Please design the left outer skin of a household coffee machine. It is glossy, hides mains wiring and gets pushed by hands when the machine is moved.

Positions in mm: x from the machine's middle (left is negative), y to the rear, z up from the table.

- The outer face follows a bow through x −110.7 at y −89, −115.9 at y 45 and −109.9 at y 192.
- Base: ledges at z 38, at y −70, 45 and 172. Its rim hides everything below z 44.
- Top cover: hides everything above z 310; room up to z 313.
- Both hold the skin in a gap of 2.85 mm between rim and inner stops.
- Rear panel: starts at y 192.2, with an upright groove from x −104.6 to −107, open to the front, z 48 to 304.
- Front wall: rear face at y −89.5. An upright rib on it, x −106.6 to −108, 4 mm deep and z 48 to 304, backs the skin's front edge.
- Wires inside reach out to x −107.
- Heater inside: 140 °C, outer face at x −96, y −10 to 70, z 182 to 258.

No screw may show. We need 200,000 a year.

Mains wires behind a visible, glossy face call for flame-retardant ABS, injection moulded in a polished tool and gated on the top edge, which the cover hides. Such ABS softens from about 80 °C and the ribs pass 12 mm from the heater, so the skin's temperature must be measured with the heater at 140 °C before the tool is cut.

The wall is 2.5 mm thick, which leaves 0.35 mm of play in the 2.85 mm gap. It stands from z 38 to 312.7, so both cut edges disappear behind base and cover.

A wall 275 mm high and 2.5 mm thick gives under a hand. Four lengthwise ribs, 1.2 mm thick at the root, stiffen it at z 60, 130, 200 and 260. They end at x −108, clear of the wires, and are up to 5.4 mm deep where the bow is widest. A root of 1.7 mm would be 0.7 of the wall and leave sink marks on the glossy face; 1.2 mm is about half the wall, and where the bow is widest such ribs still double the wall's stiffness from front to rear.

At the rear edge a 1.8 mm tongue steps inward and reaches 5 mm past the edge into the rear panel's groove. The panel drops in from above; ledges, stops, tongue and the front wall's rib then hold it, and the cover shuts it in, so it needs no screws.

The model, in CadQuery:

```python
"""Left panel."""

from math import hypot
import cadquery as cq

WALL, DRAFT = 2.5, 0.55
NOSE, FRONT, REAR = -163, -92, 210
NOSE_BOW, SIDE_BOW, HALF_FRONT, HALF_REAR = 15, 9, 108, 111
BACK = FRONT + WALL  # inner face of the front wall
PANEL_OUT, PANEL_IN, PANEL_Z, PANEL_TOP, PANEL_END = 2.7, 5.2, 38, 312.7, 192

# the bowed side of the body is an arc through its front and rear corners
run, flare = REAR - NOSE - NOSE_BOW, HALF_REAR - HALF_FRONT
chord = hypot(run, flare)
side_r = chord**2 / (8 * SIDE_BOW) + SIDE_BOW / 2
side_center = (
    -(HALF_FRONT + HALF_REAR) / 2 + (side_r - SIDE_BOW) * run / chord,
    (NOSE + NOSE_BOW + REAR) / 2 + (side_r - SIDE_BOW) * flare / chord,
)


def prism(inset):
    """The space within the bowed side, over the height of the panel."""
    return (
        cq.Workplane("XY", origin=(*side_center, PANEL_Z))
        .circle(side_r - inset)
        .extrude(PANEL_TOP - PANEL_Z)
    )


ribs = (
    cq.Workplane("YZ", origin=(-118, 0, 0))
    .pushPoints([(45, z) for z in (60, 130, 200, 260)])
    .rect(210, 1.3)  # 1.2 at the wall, about half its thickness, against sink marks
    .extrude(10, taper=DRAFT)
)

length = PANEL_END - (BACK + 0.1)
panel = (
    cq.Workplane("XY", origin=(-130, BACK + 0.1, 0))
    .box(40, length, 330, centered=False)
    .intersect(prism(PANEL_OUT))
    .cut(prism(PANEL_IN).cut(ribs))
)

flange = (
    cq.Workplane("YZ", origin=(-108.5, PANEL_END - 0.9, 176))
    .rect(1.8, 256)
    .extrude(3.7, taper=DRAFT)
)

# tongue for the rear panel's groove
tongue = (
    cq.Workplane("XY", origin=(-106.6, PANEL_END - 1.8, 48.2))
    .box(1.8, 6.8, 255.6, centered=False)
)

result = panel.union(flange).union(tongue)
```
